The last gear and the output shaft of a strong small servo are one part. Heights are from the underside of the lower bearing; mm.

- Lower bearing 6×10×2.5 at 0–2.5: its inner ring stands on the case, its outer ring turns with this part.
- Upper bearing 6×10×2.5 at 8.2–10.7: its inner ring turns. Ring seal 5.8×0.7 above it.
- Driver: 12 teeth, module 0.4, 20 degrees, shift +0.5, 11 away, at 1.1–5.5; ratio 3.5.
- A wheel 14.4 across turns on the driver's axis at 5.5–7.6.
- Gear room radius 9.1.
- Horn spline: 25 V teeth, 5.9 outside, 5.3 root, 90-degree gaps, ending at 16.4; M3 centre screw.
- Sensor carrier: shoulder at 2.75, stem 3.03×2.5 upward.
- 3.48 N m at stall; 174 N sideways at 19.3.
- 3,000 a year.

At stall the driver pushes with 407 N. On teeth 3.8 mm wide that is about 600 MPa in the root, so I take 420 stainless hardened to 52 HRC. The part is turned from both ends and hobbed. Its spline is milled, and the bearing seats are ground after hardening.

Forty-two teeth give the ratio. At 17.6 mm across they leave 0.3 mm in the gear room. The lower bearing sits inside the gear, in a 12.6 mm hub, so the teeth can begin beside it and the stack stays low.

Above the teeth the shaft has to pass the neighbouring wheel, whose rim comes within 3.8 mm of the axis. A 6.8 mm neck clears it by 0.4 mm and forms the shoulder for the upper bearing. A 0.5 mm radius eases its foot.

The rings that turn get a light press: the journal is 6.002 mm, the lower seat 9.995 mm. Under the spline, with the M3 thread inside, the torque makes about 130 MPa of shear.

The part in FreeCAD (millimetres):

```python
"""Output gear.

The solid's z = 0 is the hub's underside, 0.1 below the underside of the lower bearing.
OUTPUT_Z, LOWER_BEARING_Z, CEILING_Z and SPLINE_TOP_Z count from a joint of the case, 3.1 below the underside of that bearing."""

import FreeCAD as App
import Part
from FreeCAD import Vector
from math import acos, cos, degrees, pi, radians, sin, tan


class Teeth:
    def __init__(self, module, count, shift, d, width):
        self.module, self.count, self.shift, self.d, self.width = module, count, shift, d, width


LEAD_IN, SMALL_LEAD_IN = 0.3, 0.2  # the small one where a thin wall or a short land leaves no more
PRESSURE_ANGLE, BACKLASH = 20, 0.01  # off each gear: 0.02 of flank play in a mesh
OUTPUT_WHEEL = Teeth(0.4, 42, 0.03, 17.6, 3.8)
TOOTH_EDGE = 0.15
OUTPUT_Z = 3
CEILING_Z = 11.3
BEARING_BORE, BEARING_D, BEARING_W = 6, 10, 2.5
JOURNAL_GRIP = 0.002
SEAT_GRIP = 0.005
JOURNAL_D, SEAT_D = BEARING_BORE + JOURNAL_GRIP, BEARING_D - SEAT_GRIP  # j5 and M6: the rings that turn are a light push on the gear
HUB_D, HUB_H, NECK_D, NECK_BLEND_R = 12.6, 1.5, 6.8, 0.5
LOWER_BEARING_Z, RELIEF_D, RELIEF_H = 3.1, 8.6, 0.25
SPLINE_TEETH, SPLINE_D, SPLINE_L, SPLINE_TOP_Z, SPLINE_EDGE = 25, 5.9, 4.8, 19.5, 0.4  # standard 25T servo spline
SPLINE_ROOT_D, SPLINE_GAP_ANGLE, SPLINE_RUN_OUT = 5.3, 90, 0.6  # its straight V flanks
SPLINE_DEPTH = (SPLINE_D - SPLINE_ROOT_D) / 2
HORN_THREAD_D, HORN_THREAD_L, HORN_DRILL_D, HORN_DRILL_L = 3, 5, 2.5, 7  # M3 x 0.5
CARRIER_STEM_D = 3
CARRIER_STEM_L = 2.5


def root_diameter(teeth):
    return teeth.module * (teeth.count - 2.5 + 2 * teeth.shift)


def half_tooth(teeth, radius):
    """Half the angle that an involute tooth spans at a radius, in degrees."""
    angle, pitch_r = radians(PRESSURE_ANGLE), teeth.module * teeth.count / 2
    thickness = teeth.module * (pi / 2 + 2 * teeth.shift * tan(angle)) - BACKLASH
    here = acos(min(pitch_r * cos(angle) / radius, 1))
    return degrees(thickness / (2 * pitch_r) + (tan(angle) - angle) - (tan(here) - here))


def polar(radius, angle):
    return Vector(radius * cos(radians(angle)), radius * sin(radians(angle)), 0)


def tooth_gaps(teeth, z=0.0):
    """The gaps between involute teeth; the first tooth is on +X."""
    root, tip, pitch = root_diameter(teeth) / 2, teeth.d / 2, 360 / teeth.count
    foot = max(root, teeth.module * teeth.count / 2 * cos(radians(PRESSURE_ANGLE)))
    flank = [(r, pitch / 2 - half_tooth(teeth, r)) for r in (foot, (foot + tip) / 2, tip + 0.01)]
    foot_angle, tip_angle = flank[0][1], flank[-1][1]
    edges = []
    for side in (-1, 1):
        edges.append(Part.Arc(*[polar(r, side * half) for r, half in flank]).toShape())
        if foot > root:
            edges.append(Part.LineSegment(polar(root, side * foot_angle), polar(foot, side * foot_angle)).toShape())
    for r, half in ((root, foot_angle), (tip + 0.01, tip_angle)):
        edges.append(Part.Arc(polar(r, -half), polar(r, 0), polar(r, half)).toShape())
    gap = Part.Face(Part.Wire(Part.sortEdges(edges)[0]))
    gap.translate(Vector(0, 0, z))
    return [gap.rotated(Vector(0, 0, 0), Vector(0, 0, 1), (i + 0.5) * pitch) for i in range(teeth.count)]


def half_section(points):
    """The half section of a turned piece, from (radius, height) corners."""
    corners = [Vector(r, 0, z) for r, z in points]
    return Part.Face(Part.makePolygon(corners + corners[:1]))


def rim_corners(teeth, z):
    """The toothed rim of a half section, from below, with both edges broken."""
    r, top = teeth.d / 2, z + teeth.width
    return [(r - TOOTH_EDGE, z), (r, z + TOOTH_EDGE), (r, top - TOOTH_EDGE), (r - TOOTH_EDGE, top)]


OUTPUT_L = SPLINE_TOP_Z - OUTPUT_Z
SEAT_DEPTH = LOWER_BEARING_Z + BEARING_W - OUTPUT_Z
JOURNAL_Z = CEILING_Z - OUTPUT_Z
SPLINE_Z = OUTPUT_L - SPLINE_L
STEM_HOLE_L = CARRIER_STEM_L + 1
NECK_FOOT = (NECK_D / 2, HUB_H + OUTPUT_WHEEL.width)
OUTPUT_SECTION = [(0, SEAT_DEPTH + RELIEF_H), (RELIEF_D / 2, SEAT_DEPTH + RELIEF_H), (RELIEF_D / 2, SEAT_DEPTH), (SEAT_D / 2, SEAT_DEPTH),
                  (SEAT_D / 2, LEAD_IN), (SEAT_D / 2 + LEAD_IN, 0), (HUB_D / 2 - LEAD_IN, 0), (HUB_D / 2, LEAD_IN), (HUB_D / 2, HUB_H),
                  *rim_corners(OUTPUT_WHEEL, HUB_H), NECK_FOOT, (NECK_D / 2, JOURNAL_Z),
                  (JOURNAL_D / 2, JOURNAL_Z), (JOURNAL_D / 2, SPLINE_Z - SMALL_LEAD_IN), (SPLINE_D / 2, SPLINE_Z),
                  (SPLINE_D / 2, OUTPUT_L - SPLINE_EDGE), (SPLINE_D / 2 - SPLINE_EDGE, OUTPUT_L), (0, OUTPUT_L)]


def make_spline_gap():
    """Its root lies on the Z axis and it opens toward +X; it runs out above the seal's land."""
    reach = SPLINE_DEPTH + TOOTH_EDGE
    half_w = reach * tan(radians(SPLINE_GAP_ANGLE / 2))
    z = SPLINE_Z + SPLINE_RUN_OUT
    root = Vector(0, 0, z)
    vee = Part.Face(Part.makePolygon([root, Vector(reach, -half_w, z), Vector(reach, half_w, z), root]))
    run_out = vee.extrude(Vector(SPLINE_DEPTH, 0, -SPLINE_RUN_OUT))
    return vee.extrude(Vector(0, 0, SPLINE_L)).fuse(run_out).removeSplitter()


gear = half_section(OUTPUT_SECTION).revolve(Vector(0, 0, 0), Vector(0, 0, 1), 360)
neck_foot_edge = min((e for e in gear.Edges if abs(e.CenterOfMass.z - NECK_FOOT[1]) < 0.01), key=lambda e: e.Length)
gear = gear.makeFillet(NECK_BLEND_R, [neck_foot_edge])
gear = gear.cut([gap.extrude(Vector(0, 0, OUTPUT_WHEEL.width)) for gap in tooth_gaps(OUTPUT_WHEEL, HUB_H)])

spline_gap = make_spline_gap().translated(Vector(SPLINE_ROOT_D / 2, 0, 0))
gear = gear.cut([spline_gap.rotated(Vector(0, 0, 0), Vector(0, 0, 1), (i + 0.5) * 360 / SPLINE_TEETH) for i in range(SPLINE_TEETH)])

sink_r = HORN_THREAD_D / 2 + LEAD_IN
gear = gear.cut([
    Part.makeCylinder(HORN_THREAD_D / 2, HORN_THREAD_L, Vector(0, 0, OUTPUT_L - HORN_THREAD_L)),
    Part.makeCone(0, sink_r, sink_r, Vector(0, 0, OUTPUT_L - sink_r)),
    Part.makeCylinder(HORN_DRILL_D / 2, HORN_DRILL_L, Vector(0, 0, OUTPUT_L - HORN_DRILL_L)),
    Part.makeCylinder(CARRIER_STEM_D / 2, SEAT_DEPTH + RELIEF_H + STEM_HOLE_L),
])

result = gear.removeSplitter()
Part.show(result)
```
